This wheel takes the drive from a servo motor's pinion to the countershaft of a robot's forearm, in an oil-filled round room 94 mm across. It is pushed onto a 14.02 mm seat against a shoulder, the datum, with a 5 mm key that stands 2 mm proud; the next bearing's ring begins 16 mm behind the shoulder, and the housing's floor is level with that. The pinion has 17 teeth of module 0.8 and 12 mm width, from 1 mm beyond the shoulder to 11 behind it, and its axis lies 50 mm away, adjustable. The wheel passes 20.6 N m at peak; yearly need, 300.

A centre distance of 50 with module 0.8 makes 125 teeth in all, so the wheel has 108. Its tip circle is 88, which leaves about 3 mm to the room's wall. The teeth are 10 wide, 1 mm less than the pinion on each side, so a small shift along the shaft costs no contact.

At the peak each tooth takes 20 600 / 43.2 = 477 N, and 477 / (10 x 0.8 x 0.45) = 133 MPa at its root. Case-hardened 16MnCr5 bears that and resists wear. The blank is turned, broached and hobbed, and the bore is ground after hardening.

A hub of Ø26 adds 5 mm behind the teeth. It lengthens the seat to 15 and still ends 1 mm short of the bearing. The bore is 14.00, a light press on its seat, and the keyway is 2.3 deep.

The model, in CadQuery:

```python
"""Wheel 4, with its axis on X: the face that meets the shaft's shoulder lies at x = 88, and the hub points toward -X."""

import math
import cadquery as cq

LEAD_IN = 0.3
MOTOR_BACKLASH = 0.01

MODULE, TEETH, START, END = 0.8, 108, 78, 88
PITCH_R = MODULE * TEETH / 2
TIP_R = PITCH_R + MODULE
HUB_R, HUB_START = 13, 73
BORE_R = 7
KEY_WIDTH, KEY_DEPTH = 5, 2.3  # DIN 6885: width, depth in hub


def polar(radius, angle):
    return radius * math.cos(math.radians(angle)), radius * math.sin(math.radians(angle))


def tooth_gap():
    """A gap of a 20 degree involute gear, centred on the first axis."""
    base, root = PITCH_R * math.cos(math.radians(20)), PITCH_R - 1.25 * MODULE

    def involute(r):
        return math.sqrt((r / base) ** 2 - 1) - math.acos(base / r)

    def half_gap(r):
        return math.degrees((math.pi / 2 + MOTOR_BACKLASH) * MODULE / 2 / PITCH_R + involute(r) - involute(PITCH_R))

    radii = [root, PITCH_R, TIP_R + 0.2]
    lower = [polar(r, -half_gap(r)) for r in radii]
    upper = [polar(r, half_gap(r)) for r in radii]
    return (
        cq.Workplane("XY")
        .moveTo(*lower[0])
        .threePointArc(lower[1], lower[2])
        .lineTo(*upper[2])
        .threePointArc(upper[1], upper[0])
        .close()
        .extrude(END - START)
        .val()
    )


# (station along the axis, radius), with every proud edge chamfered
blank = [
    (HUB_START, HUB_R - LEAD_IN),
    (HUB_START + LEAD_IN, HUB_R),
    (START, HUB_R),
    (START, TIP_R - LEAD_IN),
    (START + LEAD_IN, TIP_R),
    (END - LEAD_IN, TIP_R),
    (END, TIP_R - LEAD_IN),
    (END, BORE_R + LEAD_IN),
    (END - LEAD_IN, BORE_R),
    (HUB_START + LEAD_IN, BORE_R),
    (HUB_START, BORE_R + LEAD_IN),
]
wheel = cq.Workplane("XY").polyline(blank).close().revolve(360, (0, 0, 0), (1, 0, 0))

keyway = (
    cq.Workplane("YZ", origin=(HUB_START, 0, 0))
    .rect(BORE_R + KEY_DEPTH, KEY_WIDTH, centered=(False, True))
    .extrude(END - HUB_START)
)

# A tooth is centred on the Y axis
gap = tooth_gap()
gaps = (
    cq.Workplane("YZ", origin=(START, 0, 0))
    .polarArray(0, 180 / TEETH, 360, TEETH)
    .eachpoint(lambda loc: gap.moved(loc), useLocalCoordinates=True)
)

result = wheel.cut(keyway).cut(gaps)
```
